Two ring magnets on the rotor of a small stepper motor must sit 1.5 mm apart, and this ring keeps them there. The magnets are 21.5 mm across and are bonded to a steel sleeve of 17.5 mm. The stator's bore round them is 22 mm. The rotor turns at up to 900 rpm, and the ring carries only the light push that seats the magnets during bonding. It must not lead magnetic flux from one ring to the other. The motor drives a prosthetic ankle used from -10 to 40 °C, built 1,000 times a year.

Steel would short the flux between the magnets, so the ring is polycarbonate. It is turned from tube and parted off at 1.5 mm, which at 1,000 a year needs no mould.

The bore is 17.6 mm, 0.05 mm clear of the sleeve all round, so the ring slides on and leaves room for adhesive. The outside is 21 mm, 0.25 mm below the magnets' surface. Even if the ring is bonded off centre by its full play, it stays inside them and cannot touch the stator.

CAD program (build123d, mm):

```python
"""Magnet spacer."""

from build123d import *

SLEEVE_D = 17.5
ROTOR_D = 21.5
SPACER_L = 1.5
SPACER_BORE, SPACER_D = SLEEVE_D + 0.1, ROTOR_D - 0.5


def half_section(points, corners=(), radius=0):
    """A closed outline of (radius, z), to be revolved about z; the corners are rounded."""
    with BuildSketch(Plane.XZ) as section:
        Polygon(*points, align=None)
        for corner in corners:
            fillet(section.vertices().sort_by_distance((*corner, 0))[0], radius)
    return section.sketch


def turned(points, corners=(), radius=0):
    with BuildPart() as piece:
        revolve(half_section(points, corners, radius), Axis.Z)
    return piece.part


bore = SPACER_BORE
d = SPACER_D
z0 = 0
z1 = SPACER_L

result = turned([(bore / 2, z0), (d / 2, z0), (d / 2, z1), (bore / 2, z1)])
```
